We clamp M8 bolts right through square steel tubes in the dock, and the thin walls would cave in under the nuts. I need a bush that crosses the tube and carries the clamping force.

The tube is 63.5 mm square outside with 2.1 mm walls. Both walls have a 13 mm hole on one axis, and the bush is welded in there. The bolted parts lie flat on the tube's outer faces, so nothing may stand proud of them. The bolt must pass freely, and can pull up to 12 kN when tightened.

The dock stands outdoors and is coated after welding. There are seven in each dock, so 14,000 a year.

The bush has to be as long as the tube is wide, 63.5 mm, so that its ends lie flush and the bolt squeezes steel rather than air.

A 12.7 mm round tube drops into the 13 mm holes with 0.3 mm of play, which the weld closes. A 2.1 mm wall leaves an 8.5 mm bore for the M8 bolt. The ring's area is π × 10.6 × 2.1 = 70 mm², so 12 kN gives 172 MPa, below the 235 MPa yield of S235. A clearly thinner wall would use up that margin.

It is mild steel because it is welded to a mild steel tube and coated with it. At this size a stock tube only needs sawing; turning from bar would waste the core.

The part in FreeCAD (millimetres):

```python
"""Beam bush."""

import FreeCAD as App
import Part
from FreeCAD import Vector


def pipe(diameter, wall, start, end):
    base = Vector(0, 0, start)
    outer = Part.makeCylinder(diameter / 2, end - start, base)
    bore = Part.makeCylinder(diameter / 2 - wall, end - start, base)
    return outer.cut(bore)


BEAM = (63.5, 63.5, 2.1)  # tube: width, height, wall
BUSH_D = 12.7
BUSH_WALL = 2.1

bush = pipe(BUSH_D, BUSH_WALL, -BEAM[1] / 2, BEAM[1] / 2)

result = bush
Part.show(result)
```
